- Function: moves a boat's sonar lifter 500 mm, driven by a fixed pinion.
- Datum: the pinion's axis, which is square to the flat flank of the moving fin.
- Pinion: bronze, 20 teeth, module 2, 20° pressure angle. Its teeth reach from 1 to 18 mm off the flank. About 0.3 mm of play is wanted.
- Fin: aluminium. A strip of its wall, 24 mm wide and centred 31 mm from the datum, is 9.5 mm thick and can take M5 threads.
- Room: the fin's guides leave 25 mm off the flank, and 43 mm from the datum.
- Load: 660 N along the rack, and 240 N pushing it away from the pinion.
- In and out of salt water, without regular grease.
- Quantity: 40 a year.

The rack spends hours under water, so I choose stainless 316, sawn from flat bar with the teeth cut afterwards. The bronze pinion is the softer partner and takes the wear.

It has 88 teeth, 553 mm in all. With 500 mm of travel, at least 25 mm of rack remains beyond the pinion's axis at either end.

The bar is 16 mm wide and 20 mm deep, within the guides' room. Under the 4.5 mm teeth 15.5 mm remains. Four M5 screws pass through the side into the fin's thick strip, 7 mm from the rack's back, so their holes stay nearly 6 mm below the tooth roots. The widest gap between screws is 185 mm, and there the 240 N bends the rack only about 0.03 mm, a tenth of the play.

CAD program (CadQuery, mm):

```python
"""Rack. Along z, up from its lower end, teeth toward +y, with a gap at each whole pitch.

Its back is y = 0 and the fin's flank x = 16; the pinion's axis runs along x at y = 38.3."""

import math
import cadquery as cq

MODULE = 2
RACK_W = 16
RACK_H = 20
RACK_TEETH = 88
RACK_SCREWS = (45, 190, 335, 520)


def slope(angle):
    return math.tan(math.radians(angle))


pitch, depth = math.pi * MODULE, 2.25 * MODULE
root = pitch / 4 - 1.25 * MODULE * slope(20) + 0.03
mouth = root + depth * slope(20)

profile = [(0, 0), (RACK_H - depth, 0)]
for k in range(RACK_TEETH):
    profile += [
        (RACK_H - depth, k * pitch + root),
        (RACK_H, k * pitch + mouth),
        (RACK_H, (k + 1) * pitch - mouth),
        (RACK_H - depth, (k + 1) * pitch - root),
    ]
profile += [(RACK_H - depth, RACK_TEETH * pitch), (0, RACK_TEETH * pitch)]

rack = (
    cq.Workplane("YZ")
    .polyline(profile)
    .close()
    .pushPoints([(7, z) for z in RACK_SCREWS])
    .circle(5.5 / 2)
    .extrude(RACK_W)
)

result = rack
```
